- Takes torque from a bevel wheel and passes it upward into a clamped 14 mm socket, as a motor shaft would.
- Heights from the gearbox's underside:
  - 6002 bearings, 15 mm bore, at 8 to 17 and 50 to 59; both inner rings turn under load
  - bevel wheel, 16 mm bore with a 5 mm keyway, 39 to 49.5, then a 0.5 mm shim
  - seal lip for 15 mm, between 61 and 68
  - socket from 69.5, floor at 96; it grips between 69.5 and 80.5
- Peak torque 7.6 N m, reversing, with 445 N of tangential force on the wheel's teeth at 17 mm radius; 2,000 rpm.
- Bearings and wheel are fitted from the ends.
- 500 a year.

The shaft steps down toward both ends from a 19 mm body, so that everything can be pushed on. The body's upper shoulder at 39 places the bevel wheel, and its lower one at 17 rests on the lower bearing.

The wheel's seat is 16.03 mm, a light press. It ends at 49.2, just below the wheel's end, so the shim bears on the wheel and not on the shaft. The keyway is 5 mm wide, 10 long and 3 deep. The journals are 15.01 mm, tight in both bearings because the load goes round their inner rings. The upper one continues as the seal's track.

Above, a short taper leads the seal over the step to the 13.98 mm stub, which ends at 95, 1 mm short of the socket's floor. Torsion there is 16 x 7,600/(π x 13.98³) = 14 MPa, so strength is no problem.

It is 42CrMo4, turned, keyway milled, then hardened for the seal's lip and ground.

The part in CadQuery (millimetres):

```python
"""Output shaft."""

import math
import cadquery as cq

BREAK = 0.3  # the body's lower edge, and how far the seat ends below the wheel's end
LEAD = 0.5  # lead-in at both ends of the shaft
PILOT_PLAY = 0.04  # half of it comes off the stub
PRESS = 0.03  # on the wheel's seat
B6002 = (15, 32, 9)
SHAFT_SHIM = (15, 21, 0.5)
BLOCK = 60
MOTOR_SHAFT = 14
MOTOR_SHAFT_L = 30
CASE_H = 65
CASE_PILOT = 3
INPUT_Z = BLOCK / 2
LOWER_Z, UPPER_Z = 8, 50  # the two 6002
COVER_TOP = LOWER_Z + B6002[2]
CASE_TOP = CASE_H + CASE_PILOT
SHAFT_BODY, WHEEL_SEAT = 19, 16
SHAFT_JOURNAL = B6002[0] + 0.01  # tight in both 6002, whose inner rings turn under the load
KEY_B = 5
KEY_L = 10
KEY_SHAFT = 3
BEVEL_FRONT = 9
SEAT_FOOT, SEAT_TOP = INPUT_Z + BEVEL_FRONT, UPPER_Z - SHAFT_SHIM[2] - BREAK
JOURNAL_TOP, STUB_FOOT = CASE_TOP - 1, CASE_TOP + 0.5  # between them the lead-in for the seal
KEY_Z = SEAT_FOOT + 0.1 + KEY_L / 2


def half_section(corners):
    """Half of a round piece, from corners (diameter, height) or (diameter, height, chamfer)."""
    return cq.Workplane("XZ").polyline([(d / 2, z) for d, z in chamfered(corners)]).close()


def chamfered(corners):
    points = []
    for k, (d, z, *cut) in enumerate(corners):
        for near in (corners[k - 1], corners[(k + 1) % len(corners)]) if cut else ():
            share = cut[0] / math.hypot((near[0] - d) / 2, near[1] - z)
            points.append((d + (near[0] - d) * share, z + (near[1] - z) * share))
        points += [] if cut else [(d, z)]
    return points


journal, seat, stub, top = SHAFT_JOURNAL, WHEEL_SEAT + PRESS, MOTOR_SHAFT - PILOT_PLAY / 2, CASE_H + MOTOR_SHAFT_L
shaft = half_section([(0, LOWER_Z), (journal, LOWER_Z, LEAD), (journal, COVER_TOP), (SHAFT_BODY, COVER_TOP, BREAK), (SHAFT_BODY, SEAT_FOOT), (seat, SEAT_FOOT),
                      (seat, SEAT_TOP, 0.2), (journal, SEAT_TOP), (journal, JOURNAL_TOP), (stub, STUB_FOOT), (stub, top, LEAD), (0, top)]).revolve(360, (0, 0, 0), (0, 1, 0))
keyway = (
    cq.Workplane("YZ")
    .workplane(offset=WHEEL_SEAT / 2 - KEY_SHAFT)
    .center(0, KEY_Z)
    .slot2D(KEY_L, KEY_B, 90)
    .extrude(SHAFT_BODY)
)

result = shaft.cut(keyway)
```
